- Two moulded body shells of a low warehouse vehicle meet above each wheel with an open seam, 6 mm wide. This part closes the seam from inside and holds up the shells' edges there.
- Datum: floor under the vehicle's centre; y across, z up; the seam lies at x 0.
- Shells' inner surface: flat top at z 185, shoulder radius 21, side at about y 255. Inside y 130 the front shell's top rises to z 187.
- The seam runs inward to a round opening of 120 mm radius, in which a hub of 116 mm radius turns.
- Carrier: a steel wheel arch, 2 mm thick, its crown at z 162, from y 219 to 256.5.
- Load: about 10 N of shell weight, spread along the top; knocks in rental use.
- Dry indoor air.
- Needed: 1,200 a year, the same part for left and right.

The part has to follow the inside of the shells and stand on a steel arch, so a bent steel strip welded to the arch is the plain answer. It is S235, 2 mm thick and 20 mm wide, which laps each shell by about 7 mm beside the 6 mm seam.

The outer bend radius is 21 mm, like the shells' shoulder. The flat's upper face lies at z 185, where the shells rest on it. The upright's outer face is at y 254, about 1 mm inside the shells' sides, so their scatter doesn't force them outward.

The flat runs in to y 120, as far as the seam does, and the turning hub still clears it by 4 mm. If it ended at y 145, well outside the hub, the last 25 mm of the seam would stay open. Over the last 10 mm the front shell stands up to 2 mm above it.

Ten newtons spread along the flat act about 76.5 mm from the upright: 765 N·mm over 13.3 mm³ is 57 MPa, far below the 235 MPa at which S235 yields.

The strip is symmetrical about the seam, so one part serves both sides. It is cut flat, about 30 mm too long at its foot, then rolled and trimmed to z 162: only 2 mm stay straight below the bend, and rolls leave more than that unbent at an end. It needs no tool of its own.

The model, in OpenSCAD:

```openscad
// Seam bow. Closes the seam between the shells, and carries their tops.

$fn = 96;

WHEEL_D = 140;
AXLE_Z = WHEEL_D / 2;
ARCH_R = 90;
ARCH_T = 2;
// the flat ends where the seam does
BOW_W = 20;
BOW_T = 2;
BOW_END = 120;
BOW_Y = 254;
WALL = 3;
HIGH_TOP = 188;
HIGH_R = 24;

BOW_TOP = HIGH_TOP - WALL;
BOW_FOOT = AXLE_Z + ARCH_R + ARCH_T;
BEND_R = HIGH_R - WALL;  // outside of the bend

// quarter arc about the centre of the bend, from the upright to the flat
function bend(r) = [
    for (i = [0 : $fn / 4])
        let (a = i * 360 / $fn)
        [BOW_Y - BEND_R + r * cos(a), BOW_TOP - BEND_R + r * sin(a)]
];

function reversed(points) = [for (i = [len(points) - 1 : -1 : 0]) points[i]];

module bow_section() {
    polygon(concat(
        [[BOW_Y, BOW_FOOT]],
        bend(BEND_R),
        [[BOW_END, BOW_TOP], [BOW_END, BOW_TOP - BOW_T]],
        reversed(bend(BEND_R - BOW_T)),
        [[BOW_Y - BOW_T, BOW_FOOT]]
    ));
}

translate([-BOW_W / 2, 0, 0])
    rotate([90, 0, 90])
        linear_extrude(BOW_W)
            bow_section();
```
